A robot's camera head stands on a servo that turns it from side to side. This part carries that servo on the chest's frame. We build 100 a year, for indoor use.

Datum: z = 0 on the frame's top edge, y to the rear.
- The frame's edge runs from y = 54 to 64 and has M4 threads at x = ±20, y = 59.
- The servo hangs below z = 0, with its shaft at y = -14 and two M2.5 threads in its top at x = ±6, y = 10.
- Its 20 mm horn rises to z = 4.5. There it carries the neck, 54 mm across, which turns 80° each way.
- The head's leads come down at x = 0, y = 38; a USB plug of 12.4 × 6.5 mm must pass.

Allow for 20 N at the shaft, shocks included, and 2 N m from the head's tilt drive.

The neck turns only 4.5 mm above the frame, so the part has to be flat and thin. I cut it by laser from 4 mm 6061-T6, which leaves 0.5 mm under the neck.

The plate is 56 mm wide and 98 mm long. The horn passes through a 22 mm hole. The servo's two screws lie 24.7 mm from the shaft, under the neck's 27 mm radius, so they are countersunk. The countersinks are 5.5 mm across, so that an M2.5 head lies flush. At 4.7 mm, the head's own diameter, it would stand up to 0.4 mm proud and leave only 0.1 mm under the neck. The two M4 screws at the rear are well outside the neck's radius and can have ordinary heads.

A 16 mm hole lets the USB plug through. It is also the weakest section: 40 mm of width remain, 52 mm from the shaft. There 20 N × 52 mm plus 2,000 N mm gives 3,040 × 6 / (40 × 4²) = 29 MPa, far below the alloy's yield. Under 20 N the plate sags about 0.1 mm at the shaft, which the camera can bear.

The head's leads move in the 16 mm hole whenever the neck turns, and edges left sharp from the laser would chafe them. Both edges are therefore rounded to a 1 mm radius. That takes about 1% off the weakest section's strength, and the stress there is still 29 MPa.

The part in OpenSCAD (millimetres):

```openscad
// Neck plate.

$fn = 96;
eps = 0.01;

CLEAR_2_5 = 2.9;  // ISO 273
CLEAR_4 = 4.5;
SUNK_HEAD_2_5 = 5.5;  // ISO 14581, theoretical diameter: heads lie flush in this
BACK_PLATE_Y = 54;
BACK_PLATE_T = 10;
NECK_PLATE_W = 56;
NECK_PLATE_T = 4;
NECK_PLATE_R = 6;
NECK_LEAD_Y = 38;
LEAD_HOLE = 16;  // the leads' hole
LEAD_EDGE = 1;   // the radius of its edges
NECK_PLATE_SCREWS = [[-20, 59], [20, 59]];
NECK_Y = -14;
HORN_D = 20;
SERVO_SCREWS = [[-6, 24], [6, 24]];

PAN_SCREWS = [for (p = SERVO_SCREWS) [p.x, NECK_Y + p.y]];

front = NECK_Y - 18;
rear = BACK_PLATE_Y + BACK_PLATE_T + 2;

// A rectangle with round corners, centred on the origin.
module rounded(width, height, radius) {
    offset(r = radius)
        square([width - 2 * radius, height - 2 * radius], center = true);
}

// A round hole through the plate.
module drilled(d) {
    translate([0, 0, -eps])
        cylinder(d = d, h = NECK_PLATE_T + 2 * eps);
}

// A screw hole through the plate, with its countersink in the top face.
module countersunk(head, clear) {
    sink = (head - clear) / 2;
    drilled(clear);
    translate([0, 0, NECK_PLATE_T - sink])
        cylinder(d1 = clear, d2 = head + 3, h = sink + 1.5);
}

// A hole through the plate with both edges rounded.
module round_edged(d, edge) {
    rotate_extrude()
        difference() {
            translate([0, -eps])
                square([d / 2 + edge, NECK_PLATE_T + 2 * eps]);
            hull()
                for (z = [edge, NECK_PLATE_T - edge])
                    translate([d / 2 + edge, z])
                        circle(r = edge);
        }
}

difference() {
    translate([0, (front + rear) / 2, 0])
        linear_extrude(NECK_PLATE_T)
            rounded(NECK_PLATE_W, rear - front, NECK_PLATE_R);

    translate([0, NECK_Y, 0])
        drilled(HORN_D + 2);

    translate([0, NECK_LEAD_Y, 0])
        round_edged(LEAD_HOLE, LEAD_EDGE);

    for (p = NECK_PLATE_SCREWS)
        translate(p)
            drilled(CLEAR_4);

    for (p = PAN_SCREWS)
        translate(p)
            countersunk(SUNK_HEAD_2_5, CLEAR_2_5);
}
```
